In the volume counter of a hand-held pipette, this part advances one digit ring by a tenth of a turn each time the ring above it completes a turn, and holds it still in between. It turns on a fixed 1.5 mm steel pin, 9.8 mm from the rings' common axis, in the 3.5 mm gap between two PPSU drums. Measured up from the lower drum, that ring has 20 teeth of module 0.7 from 0 to 1 mm, while the upper ring has two neighbouring teeth of the same pitch from 1.2 to 3.5 mm and a round rim of 7.47 mm radius from 2.6 to 3.5 mm, notched only between those two teeth; the load is ring friction, the counter is steamed at 121 °C, and 40,000 are needed a year.

The ring's pitch radius is 20 × 0.7 / 2 = 7 mm, which leaves 2.8 mm for the pinion, or eight teeth. The upper ring's two teeth then turn it a quarter turn, and it moves the lower ring by two teeth of twenty, which is one digit.

The locking is in the tooth heights. Every second tooth is 3.25 mm high and reaches the rim; the other four stop at 2.25 mm, which is 0.35 mm below it when the pinion rests on the lower drum, and still 0.1 mm when the end play lets it rise to the upper one. Between carries two long teeth straddle the rim and can't turn, with a short tooth tucked under it. When the notch comes round, a long tooth can pass. Four long teeth bring the same locked position back after each quarter turn.

The teeth are thinned by 0.07 mm for backlash. The 1.58 mm bore runs free on the pin, and 0.25 mm of height is left as end play. PVDF bears the steam and slides well on steel and PPSU. All the steps face one way, so the teeth form in one half of an injection mould.

The part in CadQuery (millimetres):

```python
"""Carry pinion."""

from math import acos, cos, pi, radians, sin, tan
import cadquery as cq

RING_PITCH = 7.3
DRUM_H = 3.8
LOCK_RIM_H = 0.9
COUNTER_MODULE = 0.7
CARRY_TEETH = 8
PIN_D = 1.5


def gear(module, teeth, tip, height, only=None):
    """Involute teeth, the first on +x, each thinned by a tenth of the module."""
    pitch_r, pressure = module * teeth / 2, radians(20)
    base, root = pitch_r * cos(pressure), pitch_r - 1.25 * module

    def flank(r, side=1):
        roll = acos(min(1, base / r))
        angle = (pi / 2 - 0.1) / teeth + tan(pressure) - pressure - tan(roll) + roll
        return r * cos(angle), side * r * sin(angle)

    tooth = (
        cq.Workplane("XY")
        .lineTo(*flank(base))
        .threePointArc(flank((base + tip) / 2), flank(tip))
        .lineTo(*flank(tip, -1))
        .threePointArc(flank((base + tip) / 2, -1), flank(base, -1))
        .close()
        .extrude(height)
    )
    wheel = cq.Workplane("XY").circle(root).extrude(height)
    for k in only or range(teeth):
        wheel = wheel.union(tooth.rotate((0, 0, 0), (0, 0, 1), 360 * k / teeth))
    return wheel


tip, height = COUNTER_MODULE * (CARRY_TEETH / 2 + 1), RING_PITCH - DRUM_H - 0.25
result = (
    gear(COUNTER_MODULE, CARRY_TEETH, tip, height - LOCK_RIM_H - 0.1)
    .union(gear(COUNTER_MODULE, CARRY_TEETH, tip, height, (1, 3, 5, 7)))  # long teeth ride on the locking rim
    .faces(">Z")
    .workplane(origin=(0, 0, 0))
    .hole(PIN_D + 0.08)
)
```
